- Carries a snare drum's throw-off: guides the plunger that pulls the wires, and holds its lever.
- Datum: drum wall, radius 176 mm; X up from mid-depth, Z outward. Wall 4.5 mm thick, reachable from inside.
- Plunger: 14.94 mm, axis at Z 21, entering from +X; its inner end moves from X −3 to −9.6. A 4.94 mm side pin, X 4.8 to −1.9, must stop it turning.
- Lever: M4 pivot screw at X −18, Z 21; hub face at Y −12.2. Closed, its edge rests at X 9, Z 16.2. Open, its 7 mm round heel stops at X −11.7, Z 12.
- A link sweeps Y −10 to −12.
- Carrier: skids 16.6 mm apart, feet at Z 13.8. Its 8.5 mm spring, round a 5 mm screw, bears at X −15.5.
- Loads: 60 N toward −X; 100 N at the lever's tip, 55 mm from the pivot.
- Keep above X −46.
- 3,000 yearly.

So many faces in fixed relation suit one zinc die casting, chromed. Side cores form the spring's pocket and the pin's slot; the plunger's bore is drilled and reamed.

The barrel is 19 mm across over a 15 mm bore. That leaves 2 mm of wall and clears the link by about 0.4 mm. The bore runs to X −11, 1.4 mm past the plunger's lowest place. A 5.1 mm slot guides the side pin. Below, the barrel narrows to a 16 mm nose above a 16 mm track, giving the skids 0.3 mm a side.

Opened hard, the lever's heel presses its stop with 100 x 55 / 9 = 610 N, so both stop posts are cast into the base's side. The pivot boss holds 7 mm of M4 thread.

The base is hollow from its foot. Two 8 mm bosses, 36 mm apart, enter the drum's wall by 3.5 mm, so they can take the wires' pull along the wall. The M4 screws from inside hold the body down against tipping.

The model, in CadQuery:

```python
"""Strainer body."""

import cadquery as cq
from math import cos, radians, sin, sqrt, tan

DRAFT, CORE_DRAFT, CORE_ROUND = 1.5, 2, 0.5
M4 = (4, 0.7)
DEPTH = 139.7
SHELL_R = 175.5
EDGE = DEPTH / 2
WRAP_T = 0.5
WRAP_R = SHELL_R + WRAP_T
BOSS_D = 8
BOSS_L = 3.5
BOSS_TAP = 9.5
AXIS, BARREL_R, BARREL_X, NOSE_R, NOSE_X = 21, 9.5, (-16, 13), 8, -27
BASE_X, BASE_W, BASE_H, TRACK_H = -45, 25, 13.5, 15.5
BODY_BOSSES = (-33, 3)
FOOT = 1
PLUNGER_D = 15
BORE_FLOOR = -11
SPRING_FLOOR = -15.5
SPRING_ROOM = 10
SCREW_WAY = 5.2
PIVOT_X, CRANK, LINK_L, PAST_CENTRE, THROW = -18, 9, 14, 10, 70  # toggle
PIN_D = 5
HUB_Y = 12.2
LEVER_Y = 14
LEVER_W = 9.5
REST_X, STOP_W, HEEL_L, HEEL_D, HEEL_ANGLE = 9, 6, 11, 7, 235  # the lever's stops
PIN_SEAT = 7


def pin_x(angle):
    """Where the plunger's pin stands with the crank so many degrees out from the dead centre."""
    return PIVOT_X + CRANK * cos(radians(angle)) + sqrt(LINK_L**2 - (CRANK * sin(radians(angle))) ** 2)


PIN_X = pin_x(-PAST_CENTRE)
HEEL_X, HEEL_Z = PIVOT_X + HEEL_L * cos(radians(HEEL_ANGLE + THROW)), AXIS + HEEL_L * sin(radians(HEEL_ANGLE + THROW))
STOPS = [(REST_X, AXIS - LEVER_W / 2), (HEEL_X + (HEEL_D + STOP_W) / 2 - (HEEL_Z - FOOT) * tan(radians(DRAFT)), HEEL_Z + 3)]  # place and height
DROP = PIN_X - pin_x(THROW - PAST_CENTRE)


def turned(*outline):
    """A round body from its half section (r, z)."""
    return cq.Workplane("XZ").polyline(outline).close().revolve(360, (0, 0, 0), (0, 1, 0))


def blind_hole(d, depth):
    """A drilled hole from z = 0 upward, with the drill's point."""
    return turned((0, 0), (d / 2, 0), (d / 2, depth), (0, depth + 0.3 * d))


def tapped_hole(thread, depth):
    """A blind thread from z = 0 upward, drilled two pitches deeper."""
    d, pitch = thread
    return blind_hole(d - pitch, depth + 2 * pitch).union(cq.Workplane("XY").circle(d / 2).extrude(depth))


def drafted(place, length, width, corner, height, under=0, angle=DRAFT):
    """A rounded rectangle raised by height with draft, and continued straight down by under."""
    plan = cq.Sketch().rect(length, width).vertices().fillet(corner).reset()
    body = cq.Workplane("XY", origin=place).placeSketch(plan).extrude(height, taper=angle)
    if under:
        body = body.union(cq.Workplane("XY", origin=place).placeSketch(plan).extrude(-under))
    return body


def cored(place, length, width, corner, height):
    """A pocket in a die casting: drafted, with a rounded floor."""
    pocket = drafted(place, length, width, corner, height, angle=CORE_DRAFT)
    return pocket.faces(">Z").edges().fillet(CORE_ROUND)


def wrap_room():
    """What the drum takes from the foot of a fitting."""
    return cq.Workplane("YZ", origin=(-EDGE, 0, -WRAP_R)).circle(WRAP_R).extrude(DEPTH)


def boss(top):
    """A screw boss that enters the shell."""
    return turned((0, -BOSS_L), (BOSS_D / 2, -BOSS_L), (BOSS_D / 2 + (top + BOSS_L) * tan(radians(1)), top), (0, top))


def pin_slot():
    """The slot that keeps the plunger from turning."""
    return (
        cq.Workplane("XZ", origin=(PIN_X - DROP / 2, 1 - PIN_SEAT, AXIS))
        .slot2D(DROP + 1.2 + PIN_D + 0.1, PIN_D + 0.1)
        .extrude(HUB_Y - PIN_SEAT + 1, taper=-DRAFT)
    )


def barrel(radius, low, top, edge):
    """A length of the strainer's barrel, round on top, with its lower end rounded off."""
    return (
        cq.Workplane("YZ", origin=(low, 0, 0))
        .moveTo(radius, AXIS)
        .lineTo(radius + 0.2, BASE_H - 2)
        .lineTo(-radius - 0.2, BASE_H - 2)
        .lineTo(-radius, AXIS)
        .threePointArc((0, AXIS + radius), (radius, AXIS))
        .close()
        .extrude(top - low)
        .faces("<X")
        .edges("not <Z")
        .fillet(edge)
    )


def spring_pocket():
    """The cored pocket in the nose, and the screw's way on through the web."""
    room, way = SPRING_ROOM / 2, SCREW_WAY / 2
    pocket = turned((0, NOSE_X), (room + 0.2, NOSE_X), (room - 0.2, SPRING_FLOOR), (way + 0.3, SPRING_FLOOR), (way + 0.1, BORE_FLOOR - 1), (0, BORE_FLOOR - 1))
    return pocket.rotate((0, 0, 0), (0, 1, 0), 90).translate((0, 0, AXIS))


drilled = True

low, top = BARREL_X
body = (
    drafted(((BASE_X + top + 3) / 2, 0, FOOT), top + 3 - BASE_X, BASE_W, 2, BASE_H - FOOT, 2 * FOOT)
    .faces(">Z")
    .edges()
    .fillet(0.8)
)
body = body.cut(cq.Workplane("YZ", origin=(top, 0, 0)).rect(100, 100).extrude(10))
body = body.union(barrel(BARREL_R, low, top, 2.5)).union(barrel(NOSE_R, NOSE_X, low + 3, 1.5))

# the carrier's skids straddle it
track = drafted(((BASE_X + NOSE_X + 5) / 2, 0, BASE_H - 1), NOSE_X - BASE_X + 2, 2 * NOSE_R, 1, TRACK_H - BASE_H + 1)
body = body.union(track)

for x, height in STOPS:
    body = body.union(drafted((x, -LEVER_Y - 0.3, FOOT), STOP_W, 6.6, 1, height - FOOT, 2 * FOOT))

# pivot boss
pivot_boss = (
    cq.Workplane("XZ")
    .moveTo(PIVOT_X + 4, AXIS)
    .lineTo(PIVOT_X + 4.2, BASE_H - 2)
    .lineTo(PIVOT_X - 4.2, BASE_H - 2)
    .lineTo(PIVOT_X - 4, AXIS)
    .threePointArc((PIVOT_X, AXIS + 4), (PIVOT_X + 4, AXIS))
    .close()
    .extrude(HUB_Y)
)
body = body.union(pivot_boss).cut(wrap_room())

room = cored(((BASE_X + top) / 2, 0, -2), top - BASE_X - 5, BASE_W - 5, 1.5, BASE_H - 0.2)
under_pivot = cored((PIVOT_X, 1.2 - NOSE_R, BASE_H - 3), 4.8, 5, 1.2, AXIS - BASE_H - 1.5)
body = body.cut(room).cut(under_pivot)

for x in BODY_BOSSES:
    body = body.union(boss(BASE_H - 2).translate((x, 0, 0)))
body = body.cut(spring_pocket()).cut(pin_slot())

if drilled:
    for x in BODY_BOSSES:
        body = body.cut(tapped_hole(M4, BOSS_TAP).translate((x, 0, -BOSS_L)))
    bore = blind_hole(PLUNGER_D, top - BORE_FLOOR).rotate((0, 0, 0), (0, 1, 0), -90).translate((top, 0, AXIS))
    body = body.cut(bore)
    body = body.cut(cq.Workplane("XZ", origin=(PIVOT_X, 0, AXIS)).circle(M4[0] / 2).extrude(BASE_W))

result = body
```
